A 24 V battery pack holds 35 round cells, 18.4 mm across and 65 mm long, in seven columns of five. Two equal holders grip the block from its two ends. Design that holder; positions are from the block's middle.

- Nickel connectors lie across the cells' ends. They touch each cell through a 7 mm dimple, 1 mm high, and must stay off the cans' rims, which carry the opposite pole.
- The cells may not slide lengthwise.
- The pack's lid offers four M4 threads at ±76 mm sideways and ±40 mm up and down, each in the end of a boss 11 mm across. Long screws clamp both holders to it.
- The room is 113 mm high. A board begins 87 mm to one side.
- The vehicle shakes and brakes hard; cells warm up in use.
- Ten holders a year, so no mould.

Thirty-five deep pockets with thin walls, ten times a year, suit nylon powder printing. PA12 is tough, insulates and needs no supports.

The cells stand at 19.5 mm pitch in pockets of 18.7 mm, which leaves 0.8 mm of wall between them and a plate of 144.5 x 102.5 mm. The pockets grip only the last 12 mm of each cell, so the middle of the block stays open to air.

Each pocket ends in a lip 1 mm thick with a 12 mm window. The lip stops the cell and covers the can's rim. The connector lies on it, and its dimple reaches the cell through the window.

Four legs, 11 mm across and 32 mm long, stand at the screw positions with 4.5 mm holes. The two holders meet leg to leg, which sets the pocket floors 65 mm apart, just a cell's length. The screws' force therefore runs through the legs and not through the cells. The plate is cut back around each hole so that screw head and lid bear on the leg itself.

CAD program (CadQuery, mm):

```python
"""Cell holder. Two of them meet leg to leg. Their lips hold the cells lengthwise, and keep the connectors off the rims of the cans.

X (sideways) and Z (up) count from the block's middle. Y runs along the cells, from the legs' outer ends toward the block's middle at Y = 32.
"""

import cadquery as cq

PACK_HS = (-147, -28)
PACK_H = sum(PACK_HS) / 2
CELL_D = 18.4
CELL_LONG = 65
CELL_PITCH = 19.5
CELL_COLUMNS = 7
CELL_ROWS = 5
CELL_XS = [CELL_PITCH * (k - (CELL_COLUMNS - 1) / 2) for k in range(CELL_COLUMNS)]
CELL_HS = [CELL_PITCH * (k - (CELL_ROWS - 1) / 2) for k in range(CELL_ROWS)]
HOLDER_LONG, HOLDER_LIP, HOLDER_WINDOW = CELL_LONG / 2 - 0.5, 1, 12
corners = lambda x, y, dx, dy: [(x + i * dx, y + j * dy) for i in (-1, 1) for j in (-1, 1)]
HOLDER_SCREWS = corners(0, PACK_H, 76, 40)
CLEAR = {2.5: 2.9, 3: 3.4, 4: 4.5, 5: 5.5, 6: 6.6}


def rods(d, y, long, points):
    """Cylinders along Y, from the given y toward the block's middle."""
    return cq.Workplane("XZ", origin=(0, y, 0)).pushPoints(points).circle(d / 2).extrude(-long)


ears, cells = [(x, h - PACK_H) for x, h in HOLDER_SCREWS], [(x, h) for x in CELL_XS for h in CELL_HS]
cell_end, deep = HOLDER_LONG - CELL_LONG / 2, 12
outer_end = cell_end - HOLDER_LIP

result = (
    cq.Workplane("XZ", origin=(0, outer_end, 0))
    .rect(CELL_COLUMNS * CELL_PITCH + 8, CELL_ROWS * CELL_PITCH + 5)
    .extrude(-HOLDER_LIP - deep)
    .edges("|Y")
    .fillet(4)
    .cut(rods(HOLDER_WINDOW, outer_end, HOLDER_LIP + deep, cells))
    .cut(rods(CELL_D + 0.3, cell_end, deep, cells))
    .union(rods(11, 0, HOLDER_LONG, ears))
    .cut(rods(12, outer_end, HOLDER_LIP - cell_end, ears))
    .cut(rods(CLEAR[4], 0, HOLDER_LONG, ears))
)
```
